- Closes the side of a mower's engine bay round a service door, and carries that door.
- Datum: the front post's axis and the top of its foot; sizes are back / up, in mm.
- Posts: 34 mm tubes at 0 and 707 back. A 34 mm rail runs above, its axis at 352 up.
- Threaded tabs, M6: 95/320, 615/320, 32/20 and 675/20.
- Door: about 3 kg, covers 27 to 663 back and 4 to 306 up, less a notch in its lower front corner, to 41 back and 29 up, that leaves the screw at 32/20 free. Two 12 mm weld-on hinges stand at 669 back, 59 and 249 up.
- Latch: axis at 222/74. Its cam reaches 46 mm down behind the frame.
- Two rubber buffers bear at 39/59 and 39/289.
- Hands and filters must pass: at least 500 × 200 clear.
- Rain, dust, vibration; 80 a year.

A flat ring does everything here, so it's one laser-cut piece of 3 mm DC01 without bends. That is thick enough to weld the hinges to.

Outside, it measures 669 × 331 mm and leaves 2 mm to the posts, the rail and the foot. The opening is 588 × 248 mm with 20 mm corners, well over what hands and filters need.

The rims are 38 to 43 mm wide, and each has a job. The rear one takes the hinges. The front one takes both buffers. The lower one reaches up to 42 mm, so the latch cam grips 14 mm behind it. The door laps over the opening by 16 mm or more on every side, which sheds rain. Four 7 mm holes give the M6 screws half a millimetre all round for the scatter of a welded cage.

CAD program (FreeCAD, mm):

```python
"""Door frame, in the machine's coordinates: y runs back and z up, and the brief's datum lies at y = 205, z = 716."""

import math
import FreeCAD as App
import Part
from FreeCAD import Vector

CLEAR = {3: 3.4, 4: 4.5, 5: 5.5, 6: 7, 8: 9, 10: 11, 12: 13.5, 16: 17.5}  # ISO 273
SHEET = 3
LIGHT = 6
WAIST_Z = 710
TUBE_D = 34
TUBE_R = TUBE_D / 2
RAIL_Z = 1068
POSTS_Y = (205, 912)
FOOT_Z = WAIST_Z + LIGHT
TAB_HOLE, INSET = 32, TUBE_R + 2  # from a tube's axis to a cover's screw and to its edge
FRAME_LOW_Z, FRAME_TOP_Z = FOOT_Z + 2, RAIL_Z - INSET


def holes(d, spots):
    return [Part.makeCylinder(d / 2, SHEET, Vector(0, y, z), Vector(1, 0, 0)) for y, z in spots]


def rounded_plate(spot, w, h, radius):
    plate = Part.makeBox(SHEET, w, h, Vector(0, spot[0] - w / 2, spot[1] - h / 2))
    corners = [e for e in plate.Edges if e.BoundBox.XLength > SHEET / 2]
    return plate.makeFillet(radius, corners)


def polar(centre, distance, degrees):
    return centre[0] + distance * math.cos(math.radians(degrees)), centre[1] + distance * math.sin(math.radians(degrees))


REAR_FRAME_TABS = [("hoop", 300, RAIL_Z, -90), ("hoop", 820, RAIL_Z, -90), ("front post", POSTS_Y[0], 736, 0), ("rear post", POSTS_Y[1], 736, 180)]


def screw_spots(tabs):
    return [polar((u, v), TAB_HOLE, way) for tube, u, v, way in tabs]


frame = rounded_plate(
    (sum(POSTS_Y) / 2, (FRAME_LOW_Z + FRAME_TOP_Z) / 2),
    POSTS_Y[1] - POSTS_Y[0] - 2 * INSET,
    FRAME_TOP_Z - FRAME_LOW_Z,
    10,
)
window = rounded_plate((556, 882), 588, 248, 20)
frame = frame.cut([window] + holes(CLEAR[6], screw_spots(REAR_FRAME_TABS)))

result = frame
Part.show(result)
```
